The motorised lid lock of a benchtop centrifuge needs a shaft that turns two eccentrics together through 109°, and that a user can turn with a screwdriver after a power cut. Measured from the machine's centreline, it runs in 10.04 mm bushes between 129 and 132 mm on both sides, carries eccentrics with 10 mm bores between 110 and 129 mm, whose M4 set screws point at it at 123 mm, and on the left enters a gearmotor's 10 mm D bore, flat 4 mm from the axis, between 132 and 145 mm; flat and set screws face the same way. It is slid in from the right before the housing is lowered, whose right wall has its inner face at 185 mm and an 8 mm hole; 1.5 N m passes to a stop at the right eccentric, which may lag the left by 1°; 2,000 a year.

Because the shaft is pushed through bushes and eccentrics from one end, it has no shoulder anywhere. It is C45 bar, sawn to 326 mm, ground and zinc plated to a finished 9.95 mm. That leaves 0.09 mm of play in the bushes.

The diameter keeps the eccentrics in step. Over the 246 mm between their set screws, 1.5 N m twists the bar by 1,500 x 246 / (80,000 x 962) = 0.005 rad, or about 0.3°, within the 1° allowed.

Two flats are milled 4 mm from the axis. The left one runs from the end to 118 mm from the centreline, so it serves both the motor's D bore and a set screw. The right one is 10 mm long, for the other screw.

The right end stops at 182 mm, 3 mm short of the housing's wall, so the housing passes it. A slot 2 mm wide and 3 mm deep there takes the screwdriver through the hole.

The model, in OpenSCAD:

```openscad
// Lock shaft, stood on its left end: z = 0 is the machine's centreline, +z its right.

$fn = 96;

LOCK_D = 10;
LOCK_FLAT = 4;
SHAFT_ENDS = [-144, 182];
SHAFT_FLATS = [[-144, -118], [118, 128]];
SHAFT_SLOT = [2, 3];  // width, depth
eps = 0.01;

r = LOCK_D / 2 - 0.025;
start = SHAFT_ENDS[0];
end = SHAFT_ENDS[1];

module flat(a, b) {
    low = a == start ? a - eps : a;  // the lower flat runs out through the end
    translate([-LOCK_D / 2, LOCK_FLAT, low])
        cube([LOCK_D, 2, b - low]);
}

difference() {
    translate([0, 0, start])
        cylinder(r = r, h = end - start);

    for (f = SHAFT_FLATS)
        flat(f[0], f[1]);

    // a screwdriver turns it after loss of power
    translate([-LOCK_D / 2, -SHAFT_SLOT[0] / 2, end - SHAFT_SLOT[1]])
        cube([LOCK_D, SHAFT_SLOT[0], SHAFT_SLOT[1] + eps]);
}
```
